The overhead guard of a forklift stands on posts. This one also carries an electronics cabinet and a stop button. Heights are from the floor, in mm; sideways positions are from the post's axis.

- Foot: a pad 122 wide from 1,095 to 1,345, against the post's outer face, with M20 threads at ±31, heights 1,130 and 1,310.
- Top: the guard's underside at 2,166.
- Load: a tie rod to the mast may push or pull the top by 5 kN along the truck.
- Stop button on the outer face at 1,480: M4 screws at ±29; its contact block needs a round way of 43.
- Cabinet of 40 kg, behind the post: M8 screws pass through on the axis at 1,660 and 1,965.
- Light strip on the outer face: M4 screws on the axis at 1,684 and 1,940, lead at 1,812.
- 120 a year, indoors.

The tie rod bends the post along the truck, so I set a flat bar shape with its width in that direction: 122 mm, the same as the pad, and 40 mm thick. The weakest place is the upper pair of bolt holes. There the moment is 5 x 0.856 = 4.3 kN m, and the section left between and beside the 22 mm holes sees about 61 MPa. S355 carries that easily and welds to the guard.

A solid plate also simplifies the fittings. The stop button's contacts sink into a 46 mm hole, which leaves 38 mm of steel on each side. Two 9 mm holes pass the cabinet's screws, and another passes the light's lead. The small M4 threads are blind, 10 mm deep, in the outer face.

The plate is flame cut to a plain rectangle 1,071 mm long, then drilled and tapped.

The model, in CadQuery:

```python
"""Right post, drawn lying on its inner face: X runs forward from its axis, Y is the height from the floor, and the outer face is at Z = 40."""

import cadquery as cq

PAD_W = 122
POST_T = 40
POST_FOOT = 1095
POST_BOLTS = [(x, z) for x in (-31, 31) for z in (1130, 1310)]
STOP_Z = 1480
GUARD_Z = 2166
STATUS_Z = 1812
STATUS_SCREWS = [(0, -128), (0, 128)]
CABINET_BOLT_ZS = (1660, 1965)
STOP_SCREWS, STOP_WAY = [(-29, 0), (29, 0)], 46
THREADS = {4: (0.7, 3.3)}  # pitch, core diameter
CLEAR = {8: 9, 20: 22}


def shifted(points, centre):
    return [(centre[0] + x, centre[1] + y) for x, y in points]


def tapped(size, depth):
    """Blind tapped hole below the origin, with its drill point."""
    pitch, core = THREADS[size]
    drilled = depth + 3 * pitch
    return (
        cq.Workplane("XZ")
        .polyline([
            (0, 0),
            (size / 2, 0),
            (size / 2, -depth),
            (core / 2, -depth),
            (core / 2, -drilled),
            (0, -drilled - 0.3 * core),
        ])
        .close()
        .revolve(360, (0, 0), (0, 1))
        .val()
    )


outer_face = cq.Workplane("XY", origin=(0, 0, POST_T))

post = (
    cq.Workplane("XY", origin=(0, POST_FOOT, 0))
    .box(PAD_W, GUARD_Z - POST_FOOT, POST_T, centered=(True, False, False))
    .copyWorkplane(outer_face)
    .pushPoints(POST_BOLTS).hole(CLEAR[20])
    .pushPoints([(0, STOP_Z)]).hole(STOP_WAY)
    .pushPoints([(0, z) for z in CABINET_BOLT_ZS]).hole(CLEAR[8])
    .pushPoints([(0, STATUS_Z)]).hole(9)
)

screw_hole = tapped(4, 10)
screw_holes = (
    outer_face
    .pushPoints(shifted(STOP_SCREWS, (0, STOP_Z)) + shifted(STATUS_SCREWS, (0, STATUS_Z)))
    .eachpoint(lambda loc: screw_hole.moved(loc))
)

result = post.cut(screw_holes)
```
